- Non-return flap inside the dust box of a robot vacuum. Suction opens it; it falls shut when the fan stops, and keeps dirt in while the box is carried.
- Datum: centre of the inlet opening, on the wall's inner face.
- Opening: 42 mm wide, 20 mm high, corners R2.
- Wall: ABS, 1.6 mm thick, nearly upright, with two 2.1 mm holes at x = ±10.5, y = +18.
- Air enters toward the flap, with up to 4 kPa available.
- Must swing 60 degrees and pass hair, grit and crumbs.
- The box is rinsed with water.
- 50,000 a year.

A hinged plastic door would need a pin, which hair can jam. One silicone sheet is seal and hinge together, and survives grit and rinsing.

The sheet is 0.8 mm thick. It overlaps the opening by 1.8 mm at the sides and 1.6 mm below, enough to seal on a moulded wall. The air can push with up to 4 kPa × 840 mm² = 3.4 N, so a thin sheet has force to spare for bending. The pressure at which it opens fully remains to be tested.

The sheet runs up past the two holes. Between them and the opening lie about 7 mm of free sheet, which bend as the flap swings open.

Two pegs, 2.16 mm thick, are moulded on and fill the holes. Their heads, 3.1 mm across, snap behind the wall and taper to lead in. Silicone is soft enough for these heads to strip out of a plain mould, so no slides or separate fasteners are needed.

The part in build123d (millimetres):

```python
"""Inlet flap."""

from build123d import *

THIN = 1.6
DUCT_X = (-32, 10)
DUCT_Z = (22, 42)
SIDE = Plane.YZ


def rect(x0, x1, y0, y1, r=0):
    with BuildSketch() as s:
        with Locations(((x0 + x1) / 2, (y0 + y1) / 2)):
            RectangleRounded(abs(x1 - x0), abs(y1 - y0), r) if r else Rectangle(abs(x1 - x0), abs(y1 - y0))
    return s.sketch


def shape(*corners, r=0):
    turn = sum(a[0] * b[1] - b[0] * a[1] for a, b in zip(corners, corners[1:] + corners[:1]))
    with BuildSketch() as s:
        Polygon(*(corners if turn > 0 else corners[::-1]), align=None)
        if r:
            fillet(s.vertices(), r)
    return s.sketch


def turned(*profile):
    """The (radius, z) profile revolved about z, with its seam toward +y."""
    with BuildPart() as p:
        revolve(SIDE * shape(*profile), Axis.Z)
    return p.part


INLET_FLAP = (DUCT_X[1] - DUCT_X[0], DUCT_Z[1] - DUCT_Z[0], 0.8, 8)
PEG_HOLE = 2.1


def flap_pegs(flap):
    return [(side * flap[0] / 4, flap[1] / 2 + flap[3]) for side in (1, -1)]


flap = INLET_FLAP

wide, high, thick, over = flap
r = PEG_HOLE / 2 + 0.03
peg = turned((0, 0), (r, 0), (r, -THIN), (r + 0.45, -THIN), (r - 0.3, -THIN - 0.7), (0, -THIN - 0.7))
with BuildPart() as p:
    extrude(rect(-wide / 2 - 1.8, wide / 2 + 1.8, -high / 2 - 1.6, high / 2 + over + 2.5, 2), thick)
    add([peg.moved(Location(spot)) for spot in flap_pegs(flap)])

result = p.part
```
